We need the upper frame plate of a 25 kg drone, 60 a year. Datum: centre, x left, y aft, mm.

Below it:
- arm clamps on the diagonals, M4 18 either side at radii 121 and 192; 7 mm bolt heads stand up at 110 and must stay tight when the plate is lifted;
- M4 spacers at (±84.6 and ±105, ±155), (±32, −201), (±22, −241);
- battery terminals at (±28, ±9), tightened from above.

On it:
- two 4.55 kg batteries, 225 x 160, at (0, ±108), in trays 163.2 wide; 25 mm straps at x ±28 pass under the plate;
- M3 units at (±118 and ±150, 0), (±36, ±17), (±16, −208), (152, −98), (124, −56), (−124 and −152, 64);
- boards, M3 on 30 x 80 about (139, 66) and (−139, −66);
- receivers, each on three evenly spaced M3 posts, on 32 mm circles about (0, −258), (−138, 100).

Leads pass at (±76, 0), and through grommets in 16 mm holes at (0, −232), (±33, −222), (137, −35) and (−137, 35). Landings reach 5 g; rotors shake at up to 62 Hz, and their two blades at twice that, 123 Hz.

At 5 g each battery presses with 4.55 × 9.81 × 5 = 223 N, spread by its tray over screws that lead straight into clamps and spacers. A 2 mm sheet of 6061-T6 is therefore enough, laser-cut, with drilled holes for the pressed nuts and standoffs.

The inner clamp bolts get 8 mm holes, so their heads pass through and bear on the clamps: the deck comes off and the arms stay tight. A 66 x 28 mm window in the middle lets a driver reach the battery terminals, and 52 x 40 mm windows at the sides pass the leads.

Six slots take the straps. None are needed at the tail, because the plate ends at y = 189.6, flush with the tray, and the straps go round its edge. Large windows under the batteries and smaller ones over the clamps and under the boards save weight. The long nose is held by the four front spacers; its first mode is estimated at 133 Hz, only 8% above the blades' 123 Hz, and still to be tested.

The model, in build123d:

```python
"""Deck plate."""

import math
from build123d import *

ARM_Z = 484
REAR_FOLD_R, FRONT_FOLD_R = 324, 419
ARMS = [("rear left", 45, REAR_FOLD_R, 1, 178, 124), ("rear right", 135, REAR_FOLD_R, -1, 184, 57),
        ("front right", 225, FRONT_FOLD_R, 1, 113, 178), ("front left", 315, FRONT_FOLD_R, -1, 89, 191)]
CLEAR = {2: 2.4, 2.5: 2.9, 3: 3.4, 4: 4.5}  # clearance holes
CLINCH_HOLE = {3: 4.2, 4: 5.4}
PLATE_T, FRAME_GAP = 2, 40
FLOOR_TOP = ARM_Z - FRAME_GAP / 2
FLOOR_Z = FLOOR_TOP - PLATE_T
PLATE_R = 8
CAP_WINDOW, CAP_WINDOW_R, BOARD_WINDOW, TERMINAL_WINDOW = (28, 34), 143, (22, 62), (66, 28, 5)  # lighten the deck; the last lets a driver at the battery terminals
CLAMP_RS = (110, 192)
CLAMP_BOLT = 18
CAP_SCREW_X = 11
HEAD_HOLE = 8
NOSE_POSTS = [(32, -201), (22, -241)]  # tie the deck's nose to the floor's, so that its first mode lies over 130 Hz
GROMMET_HOLE = 16
SKID_X = 344
SOLE_D = 13
SOLE_DROP = 23.5
SKID_Z = SOLE_DROP + SOLE_D / 2
STRUT_Y = 130
STRUT_LEAN = 30
LEG_L = (FLOOR_Z - SKID_Z) / math.cos(math.radians(STRUT_LEAN))
SOCKET_X = SKID_X - LEG_L * math.sin(math.radians(STRUT_LEAN))
SOCKET_SCREW_Y = 25
SOCKET_SCREWS_X = (-10, STRUT_Y - SOCKET_SCREW_Y - SOCKET_X)  # x of the side spacers, from SOCKET_X
PACK = (225, 160, 70)
PACK_Y = 108
TRAY_T = 0.8
TRAY_PLAY = 0.8
PACK_WINDOW = [(55, -61), (55, -11), (75, 9), (75, 61)]  # in tray and deck, from the pack's middle
STRAP_X, STRAP_W, STRAP_T = 28, 25, 1.5
STRAP_SPAN = PACK[1] + 2 * (TRAY_PLAY + TRAY_T)
DECK_OUTLINE = [(20, -281), (52, -230), (160, -122), (160, 122), (91, PACK_Y + STRAP_SPAN / 2)]
CONVERTER_AT = (139, 66)
CONVERTER_POSTS = (15, 40)
SIDE_PORT_AT, NOSE_PORT_AT, PORT_D = (137, -35), (33, -222), GROMMET_HOLE  # the leads' plugs pass through its grommet
INLET_X = 134
INLET_SCREW = 16
LEAD_WINDOW, LEAD_WINDOW_X, LEAD_WINDOW_R = (52, 40), 76, 6
PILOT_DAMPERS = (36, 17)
RADIO_AT = (138, -77)
RADIO_SCREW = (14, -21)
BACKUP_AT = (-138, 64)
BACKUP_SCREW = (14, 0)
RECEIVERS = [(0, -258, 270), (-138, 100, 195)]
RECEIVER_PCD = 32
STABILISER_Y = -208
STABILISER_SCREW = 16
BALL_Y = -232
SIDES = (1, -1)


def sin(degrees):
    return math.sin(math.radians(degrees))


def cos(degrees):
    return math.cos(math.radians(degrees))


def polar(r, bearing, side=0):
    """The point r out along a bearing and side to its left."""
    return (r * cos(bearing) - side * sin(bearing), r * sin(bearing) + side * cos(bearing))


def corners(x, y):
    return [(a * x, b * y) for b in SIDES for a in SIDES]


def pair(x, y):
    return [(x, y), (-x, -y)]


def both_halves(points):
    """An outline from its left half, nose first."""
    return points + [(-x, y) for x, y in reversed(points) if x]


INNER_BOLTS, CAP_SCREWS, OUTER_BOLTS = ([polar(r, arm[1], side * CLAMP_BOLT) for arm in ARMS for side in SIDES] for r in (CLAMP_RS[0], CLAMP_RS[0] + CAP_SCREW_X, CLAMP_RS[1]))
SPACER_BOLTS = [p for x in SOCKET_SCREWS_X for p in corners(SOCKET_X + x, STRUT_Y + SOCKET_SCREW_Y)]
TIE_POSTS = [(side * x, y) for x, y in NOSE_POSTS for side in SIDES]
CONVERTER_SCREWS = [(side * (CONVERTER_AT[0] + x), side * (CONVERTER_AT[1] + y)) for side in SIDES for x, y in corners(*CONVERTER_POSTS)]
UNIT_SCREWS = [(u + x, v + y) for (u, v), screws in ((RADIO_AT, RADIO_SCREW), (BACKUP_AT, BACKUP_SCREW), ((0, STABILISER_Y), (STABILISER_SCREW, 0)), *[((side * INLET_X, 0), (INLET_SCREW, 0)) for side in SIDES])
               for x, y in pair(*screws)]
DECK_PORTS = [(0, BALL_Y), *pair(*SIDE_PORT_AT), *[(side * NOSE_PORT_AT[0], NOSE_PORT_AT[1]) for side in SIDES]]
MASTS = [(x + u, y + v) for x, y, bearing in RECEIVERS for u, v in (polar(RECEIVER_PCD / 2, bearing + 120 * k) for k in range(3))]
DECK_NUTS = UNIT_SCREWS + corners(*PILOT_DAMPERS)
DECK_CLINCHES = [(DECK_NUTS + CONVERTER_SCREWS, CLINCH_HOLE[3])]


def pack_window():
    with BuildSketch() as window:
        Polygon(*both_halves(PACK_WINDOW), align=None)
        fillet(window.vertices(), PLATE_R)
    return window.sketch


strap_y = [side * (PACK_Y + end * (STRAP_SPAN + STRAP_T) / 2) for side, end in ((1, -1), (-1, -1), (-1, 1))]
with BuildPart() as plate:
    with BuildSketch() as plan:
        Polygon(*both_halves(DECK_OUTLINE), align=None)
        fillet(plan.vertices(), PLATE_R)
        with Locations(*pair(LEAD_WINDOW_X, 0)):
            RectangleRounded(*LEAD_WINDOW, LEAD_WINDOW_R, mode=Mode.SUBTRACT)
        with Locations(*[Rot(0, 0, turn) * Pos(0, PACK_Y) for turn in (0, 180)]):
            add(pack_window(), mode=Mode.SUBTRACT)
        with PolarLocations(CAP_WINDOW_R, len(ARMS), ARMS[0][1]):
            RectangleRounded(*CAP_WINDOW, PLATE_R, mode=Mode.SUBTRACT)
        with Locations(*pair(*CONVERTER_AT)):
            RectangleRounded(*BOARD_WINDOW, PLATE_R, mode=Mode.SUBTRACT)
        RectangleRounded(*TERMINAL_WINDOW, mode=Mode.SUBTRACT)
        with Locations(*[(side * STRAP_X, y) for y in strap_y for side in SIDES]):
            RectangleRounded(STRAP_W + 0.6, 2 * STRAP_T, 0.5, mode=Mode.SUBTRACT)
        for points, d in ((CAP_SCREWS + OUTER_BOLTS + SPACER_BOLTS + TIE_POSTS, CLEAR[4]), (INNER_BOLTS, HEAD_HOLE), (DECK_PORTS, PORT_D), (MASTS, CLEAR[3]), *DECK_CLINCHES):
            with Locations(*points):
                Circle(d / 2, mode=Mode.SUBTRACT)
    extrude(amount=PLATE_T)

result = plate.part
```
